- Job: stacked into 22 mm cores, this sheet forms the toothed iron of a stepper motor's rotor.
- Outside: the stator's bore is 65.24 mm and the air gap must end up at 0.12 mm. The motor needs 50 steps of the magnetic pattern per turn.
- Inside: the shaft is 21.97 mm across, with one straight groove 4.05 mm wide and 2.2 mm deep.
- Sides: ring magnets, 62 mm outside and 22.2 mm inside, lie on the cores' faces.
- North and south cores must stand half a tooth pitch apart on the same groove, with one sheet design for both.
- An assembly gripper lifts each core by two pins and must tell which way up it is.
- Each core holds together before bonding. It has 43 of these sheets and one end sheet, which has plain slots where these interlock.
- 860,000 sheets a year.

Fifty teeth give the pattern, at 7.2° each on a rim ground to 65 mm. Round gaps, 1.5 mm deep after grinding, leave teeth about 1.5 mm wide, 0.37 of the pitch. The sheet is 0.5 mm M400-50A, stamped in a progressive die, as the numbers ask.

The die stamps the rim 65.2 mm across, 0.1 mm more a side than the finished rotor. Stamped sheets stacked on a shaft don't run true enough for a gap of 0.12 mm, so the bonded rotor is ground to 65 mm on the shaft's centres. A rim stamped at 65 mm would have no stock for this, and grinding it true would open the gap beyond 0.12 mm.

One sheet serves both polarities through the place of its nose. The nose, 4 mm wide and 2 mm high, stands a quarter of a pitch from the middle of a gap. Turned over, the core has that quarter on the other side, so its teeth are half a pitch away from those of an unturned core. No second die or second shaft groove is needed.

Two 4 mm holes at radius 17 take the gripper's pins. They lie on a line at 45° to the nose, which shows which face is up. Four lanced bridges at radius 24, each 4 × 1.5 mm and 0.4 mm high, lock the sheets together. The last bridges sit in the slots of the end sheet, 0.1 mm below its face, so the core lies flat on its neighbour.

CAD program (CadQuery, mm):

```python
"""Rotor lamination."""

import math
import cadquery as cq

SHEET = 0.5
LOCK_L, LOCK_W, LOCK_H = 4, 1.5, 0.4  # a lanced bridge, clinched by its flanks under that of the next sheet
ROTOR_D = 65  # as ground
GAP_STOCK = 0.1  # a side, stamped on the rim and ground off the bonded rotor
TOOTH_GAP, TOOTH_DEPTH = 2.6, 1.5  # round gaps, which leave teeth of 0.37 pitch
TEETH = 50
TOOTH_PITCH = 360 / TEETH
CORE_BORE = 22
NOSE_W, NOSE_H = 4, 2  # keys each core to the shaft
ROTOR_LOCK_R = 24  # four interlocks
GRIP_D, GRIP_R, GRIP_ANGLE = 4, 17, 45  # two holes for the gripper's pins; they lie askew to the nose


def polar(r, angle):
    return (r * math.cos(math.radians(angle)), r * math.sin(math.radians(angle)))


ROTOR_LOCKS = [(polar(ROTOR_LOCK_R, angle), angle + 90) for angle in (0, 90, 180, 270)]
GRIP_HOLES = [polar(GRIP_R, GRIP_ANGLE + half) for half in (0, 180)]


def rotor_gaps():
    """Centres of the gaps; they stand a quarter pitch off the nose, so a core that is turned over is half a pitch off."""
    return [polar(ROTOR_D / 2 - TOOTH_DEPTH + TOOTH_GAP / 2, 90 + (k + 0.25) * TOOTH_PITCH) for k in range(TEETH)]


def rotor_blank():
    gaps = cq.Workplane("XY").pushPoints(rotor_gaps()).circle(TOOTH_GAP / 2).extrude(SHEET)
    nose = (
        cq.Workplane("XY")
        .center(0, CORE_BORE / 2)
        .rect(NOSE_W, 2 * NOSE_H)
        .extrude(SHEET)
        .edges("|Z")
        .fillet(SHEET)
    )
    grip_holes = cq.Workplane("XY").pushPoints(GRIP_HOLES).circle(GRIP_D / 2).extrude(SHEET)
    return (
        cq.Workplane("XY")
        .circle(ROTOR_D / 2 + GAP_STOCK)
        .circle(CORE_BORE / 2)
        .extrude(SHEET)
        .cut(gaps)
        .union(nose)
        .cut(grip_holes)
    )


foot, top = LOCK_L / 2, LOCK_L / 2 - LOCK_H
bridge = (
    cq.Workplane("XZ")
    .polyline([(-foot, 0), (foot, 0), (top, LOCK_H), (-top, LOCK_H)])
    .close()
    .extrude(LOCK_W / 2, both=True)
)

sheet = rotor_blank()
for (x, y), angle in ROTOR_LOCKS:
    lock = bridge.rotate((0, 0, 0), (0, 0, 1), angle).translate((x, y, 0))
    sheet = sheet.cut(lock).union(lock.translate((0, 0, SHEET)))

result = sheet
```
